Two jacks are tied by a cross shaft whose length must change, and this is its sliding end. From the bottom of the cardan joint's 16 mm bore, where the part ends, a 5 mm cross pin sits at 10 mm, and the joint's 32 mm hub ends at 20 mm. The mouth of a 16 mm socket is at 42.5 mm, a fixed 5 mm driving pin crosses that socket at 48.5 mm, and the bar that closes it begins at 98 mm. The jacks' worms can move about 20 mm apart or together as the arms swing, and the joint must also draw back 20 mm to come off its worm during fitting. A stalled motor puts 10 N m through the shaft. It runs slowly inside a closed guard. Forty a year.

It must slide 20 mm out and a little over 20 mm in while it carries 10 N m. A slot that runs on the socket's pin does both, with no spline to cut. The stub is turned from C45 to 15.96 mm, so that it slides in the 16 mm bore.

The slot is 5.2 mm wide with 42 mm between its end centres: 20 mm of travel outward and 22 inward. The length of 75 mm leaves 23 mm to the bar in the socket, and the joint's hub stands 22.5 mm from the socket's mouth, so the slot ends the inward travel first. Drawn fully out, 12.5 mm still lies in the socket.

The pin can bear on 7.5 mm of flat wall on each side of the axis. Spread evenly, 10 N m over a 7.5 mm arm is 1.3 kN a side. But a round pin touches a flat wall on a line, where that makes about 1600 MPa by Hertz's formula, and the 0.2 mm of play puts it on the slot's outer edges first. Soft C45 gives way at some 1000 MPa, so a stall dents the walls. At the edges the arm is about 14 mm and the force 0.7 kN, which 0.7 mm² of wall then bears: a dent about 0.02 mm deep. The slot holds the torque, but a stall marks it and adds that much play. The 5 mm cross hole runs the same way as the slot.

The model, in FreeCAD:

```python
"""Shaft stub.

z runs along it from its end in the socket; the bottom of the cardan joint's bore, from which the brief measures, is at z = 75.
Sizes of other pieces are listed here too, with their comments; only the shaft stub is built.
"""

import FreeCAD as App
import Part
from FreeCAD import Vector

LEAD_IN = 0.6
WIDTH = 1130
OUTER = WIDTH / 2
POST_W = 60
POST_X = OUTER - POST_W / 2
WORM_D = 16
CARDAN_X = 98
SHAFT_HALF = 305  # the tube is a guard, and stands still on two bushes
SOCKET_L, STUB_L, PLUNGE = 75, 75, (-20, 22)

WORM_SPAN = POST_X - CARDAN_X  # from the middle to each cardan's centre
SHAFT_END, SOCKET_X = WORM_SPAN - 14, SHAFT_HALF + 0.5

CARDAN_PIN = 10  # from the end of a hub to its cross pin
SOCKET_PIN, STUB_START = SOCKET_L - 6, SHAFT_END - STUB_L
STUB_SLOT = (SOCKET_X + SOCKET_PIN - STUB_START + sum(PLUNGE) / 2, PLUNGE[1] - PLUNGE[0], 5.2)  # middle, between centres, width

stub = Part.makeCylinder((WORM_D - 0.04) / 2, STUB_L)
stub = stub.makeChamfer(LEAD_IN, [e for e in stub.Edges if isinstance(e.Curve, Part.Circle)])

pin_hole = Part.makeCylinder(5 / 2, 2 * WORM_D, Vector(-WORM_D, 0, STUB_L - CARDAN_PIN), Vector(1, 0, 0))
stub = stub.cut(pin_hole)

middle, between, width = STUB_SLOT
x, r = -WORM_D, width / 2
low, high = middle - between / 2, middle + between / 2
slot = Part.Wire([
    Part.LineSegment(Vector(x, r, low), Vector(x, r, high)).toShape(),
    Part.Arc(Vector(x, r, high), Vector(x, 0, high + r), Vector(x, -r, high)).toShape(),
    Part.LineSegment(Vector(x, -r, high), Vector(x, -r, low)).toShape(),
    Part.Arc(Vector(x, -r, low), Vector(x, 0, low - r), Vector(x, r, low)).toShape(),
])
stub = stub.cut(Part.Face(slot).extrude(Vector(2 * WORM_D, 0, 0)))

result = stub
Part.show(result)
```
